This is the gate that shuts a 50 mm bore at 63 bar, from either side, in water, steam or oil. Taking the bore's axis as datum with the valve shut, it meets two 304 seats, 50 to 68 mm in diameter, 30 mm apart on the axis and each leaning 5°, wider at the top. Two ribs 10 mm wide and 58 mm apart guide it up an 80 mm round neck. The stem's foot bears on it 34 mm above the axis; the foot is a round head, 32 mm across and 10 mm high, under a neck 16 mm across flats and 12 mm high. The stem pushes with up to 24 kN, pulls with up to 26 kN, and must be kept from turning. After 62 mm of stem travel the bore must be clear. The yearly need is 1,500, and the seats must be easy to refinish.

One solid piece of cast 304 has nothing to come loose in the line. Investment casting forms the grooves and dishes, which leaves the T-slot to be milled and the faces to be milled and lapped.

Each face is a raised ring, 66 mm outside and 44 mm inside, so only the ring has to be lapped. The crown round it lies 1.5 mm lower. The bottom is 35 mm below centre. Play at the stem's head takes 1 mm, so after 62 mm of stem travel it stands 26 mm above the axis, 1 mm clear of the bore.

The T-slot has 1 mm of play, which lets the wedge settle on both seats, and its 17 mm mouth holds the stem's flats. The lips are 10 mm thick: 13 kN on each, 5 mm from the root of a 35 mm wide section, gives about 110 MPa against a yield of 205 MPa cold. Saturated steam at 63 bar is at about 280 °C, where 304 yields at about 130 MPa: the lips still hold, but with only a fifth to spare.

The guide grooves are 12 mm wide and run the full height. They widen at the foot, to find the ribs.

The model, in FreeCAD:

```python
"""Wedge."""

from math import hypot, radians, tan

import FreeCAD as App
import Part
from FreeCAD import Vector

BOWL_D = 114
SEAT_SPAN, SEAT_ANGLE = 30, 5  # between the seats on the axis, and the lean of each
GUIDE_W = 10
GUIDE_SPAN = 58
GUIDE_PLAY = 2
BLEND = 2
HEAD_D = 32
HEAD_H = 10
HEAD_NECK = 16
DISC_D, DISH_D, DISH_H = 66, 44, 7  # sealing rings
CROWN_D, CROWN_FOOT, CROWN_BEVEL, CROWN_SUNK = 76, -35, 13, 1.5  # the crown lies below the sealing faces
FLARE_W, FLARE_H = 3, 8  # mouths of the guide grooves
SLOT_FLOOR, LIP_H, PLAY = 34, 10, 1  # T-slot
CROWN_TOP = SLOT_FLOOR + HEAD_H + PLAY + LIP_H


def turned(outline):
    """The solid of an outline of (radius, place along the axis); the axis is Z and the seam lies on +Y."""
    points = [Vector(0, r, z) for r, z in outline]
    face = Part.Face(Part.makePolygon(points + points[:1]))
    return face.revolve(Vector(0, 0, 0), Vector(0, 0, 1), 360)


def taper(stock=0):
    """The room between the two seats, which the wedge fills."""
    reach = BOWL_D / 2
    low, high = (SEAT_SPAN / 2 + stock + z * tan(radians(SEAT_ANGLE)) for z in (-reach, reach))
    outline = [(-low, -reach), (low, -reach), (high, reach), (-high, reach)]
    points = [Vector(-reach, y, z) for y, z in outline]
    return Part.Face(Part.makePolygon(points + points[:1])).extrude(Vector(2 * reach, 0, 0))


def guides(side, span):
    """A pair of ribs or grooves that face each other across the span; the side is their outline as (y, z)."""
    points = [Vector(span / 2, y, z) for y, z in side + [(-y, z) for y, z in side[::-1]]]
    guide = Part.Face(Part.makePolygon(points + points[:1])).extrude(Vector((BOWL_D - span) / 2, 0, 0))
    guide = guide.makeFillet(1, [e for e in guide.Edges if abs(e.CenterOfMass.x - span / 2) < 0.01])
    return [guide, guide.mirror(Vector(0, 0, 0), Vector(1, 0, 0))]


def dishes():
    """The hollows inside the wedge's two sealing rings"""
    length = 4 * SEAT_SPAN
    pair = Part.makeCylinder(DISH_D / 2, length, Vector(0, -length / 2, 0), Vector(0, 1, 0)).cut(taper(-DISH_H))
    return pair.makeFillet(BLEND, [e for e in pair.Edges if abs(e.CenterOfMass.y) < SEAT_SPAN / 2])


def wedge_casting(stock=0):
    """A solid wedge: two sealing rings on a crown, whose grooves run on the ribs over its whole height"""
    hollows, half, edge = dishes(), (GUIDE_W + GUIDE_PLAY) / 2, CROWN_D / 2
    grooves = guides([(half + FLARE_W, CROWN_FOOT - 1), (half, CROWN_FOOT + FLARE_H), (half, CROWN_TOP + 2)], GUIDE_SPAN - GUIDE_PLAY)
    crown = turned([(0, CROWN_FOOT), (edge - CROWN_BEVEL, CROWN_FOOT), (edge, CROWN_FOOT + CROWN_BEVEL), (edge, CROWN_TOP), (0, CROWN_TOP)])
    crown = crown.makeFillet(BLEND, [e for e in crown.Edges if isinstance(e.Curve, Part.Circle)])
    crown = crown.common(taper(-CROWN_SUNK))
    rings = Part.makeCylinder(DISC_D / 2, 2 * SEAT_SPAN, Vector(0, -SEAT_SPAN, 0), Vector(0, 1, 0)).common(taper(stock))
    solid = rings.fuse(crown).removeSplitter()

    # the foot of each ring, where it meets the crown's leaning face
    foot = []
    for e in solid.Edges:
        p = e.valueAt((e.FirstParameter + e.LastParameter) / 2)
        face_y = SEAT_SPAN / 2 - CROWN_SUNK + p.z * tan(radians(SEAT_ANGLE))
        if abs(hypot(p.x, p.z) - DISC_D / 2) < 0.01 and abs(abs(p.y) - face_y) < 0.01:
            foot.append(e)
    solid = solid.makeFillet(1, foot)

    return solid.cut([hollows] + grooves).removeSplitter()


casting = wedge_casting()

# T-slot
head_w, neck_w = HEAD_D + PLAY, HEAD_NECK + PLAY
head = Part.makeBox(head_w, 2 * SEAT_SPAN, HEAD_H + PLAY, Vector(-head_w / 2, -SEAT_SPAN, SLOT_FLOOR))
neck = Part.makeBox(neck_w, 2 * SEAT_SPAN, CROWN_TOP, Vector(-neck_w / 2, -SEAT_SPAN, SLOT_FLOOR))
slot = head.fuse(neck).removeSplitter()
wedge = casting.cut(slot).removeSplitter()

result = wedge
Part.show(result)
```
